- A small gearmotor lies across the wrist of a prosthetic hand, and its tail stands out through the side. This part covers the tail and its soldered leads.
- Datum: the motor's tail face. The can is 10 mm in diameter; two terminals stand 1.2 mm out of the tail.
- Two leads of 0.9 mm have to turn round and run back along the can into the hand.
- Two covers, which go on afterwards, leave a round hole of 16.1 mm about the motor. Just above the hole, their inside lies a little under 6 mm in front of the datum.
- It may end no more than 5.8 mm behind the datum, so that the palm gets no wider.
- It must not come off when a sleeve catches it. No other load; dry; 10 a year.

Nothing loads this cap but a sleeve that catches on it, so ABS is enough, and at ten a year it is printed.

It is a round cup, 15.5 mm across and 11.8 mm long, with 0.3 mm of air all round in the covers' hole. Its bore of 9.9 mm grips the 10 mm can over 7.5 mm. Behind the tail a narrower room, 2.7 mm deep, takes the terminals and the bend of the leads. The cup ends 4.3 mm behind the tail. A groove 2.4 mm wide beside the bore brings both leads back into the hand.

The grip on the can alone could be pulled off. So a tab 4 mm wide stands 2.25 mm out from the open end and lies behind the covers, which lock it in once they are on.

The outer edge is rounded by 2.2 mm, so that cloth slides over it. The cup prints on its closed end, with a support only under the tab.

CAD program (CadQuery, mm):

```python
"""Motor cap."""

import cadquery as cq

MOTOR_CAP_D, MOTOR_CAP_X, MOTOR_CAP_R = 15.5, (23.5, 35.3), 2.2
MOTOR_CAP_WALL, MOTOR_CAP_GROOVE, MOTOR_CAP_TAB = 1.6, (2.4, 1.3), (4, 10, 1.2)  # the tab's width, reach and thickness
MOTOR_D = 10
MOTOR_L = 37
SWING_BOX_X = (-29, -6)


def make_motor_cap():
    """Pushed over the motor's tail. z is the motor's axis and runs outward from the open end at z = 0; the tail face lies at z = 7.5, and y points up. A tab behind the covers keeps it on, and a groove brings the leads back."""
    length = MOTOR_CAP_X[1] - MOTOR_CAP_X[0]
    tail, (width, depth) = SWING_BOX_X[1] + MOTOR_L - MOTOR_CAP_X[0], MOTOR_CAP_GROOVE
    tab_w, tab_reach, tab_t = MOTOR_CAP_TAB

    tab = cq.Workplane("XY").box(tab_w, tab_reach, tab_t, centered=(True, False, False))
    motor = cq.Workplane("XY").circle((MOTOR_D - 0.1) / 2).extrude(tail)
    recess = cq.Workplane("XY").circle((MOTOR_D - MOTOR_CAP_WALL) / 2).extrude(length - MOTOR_CAP_WALL)
    groove = cq.Workplane("XY").box(width, MOTOR_D / 2 + depth, length - 2, centered=(True, False, False))

    return (
        cq.Workplane("XY")
        .circle(MOTOR_CAP_D / 2)
        .extrude(length)
        .faces(">Z")
        .edges()
        .fillet(MOTOR_CAP_R)
        .union(tab)
        .cut(motor)
        .cut(recess)
        .cut(groove)
    )


result = make_motor_cap()
```
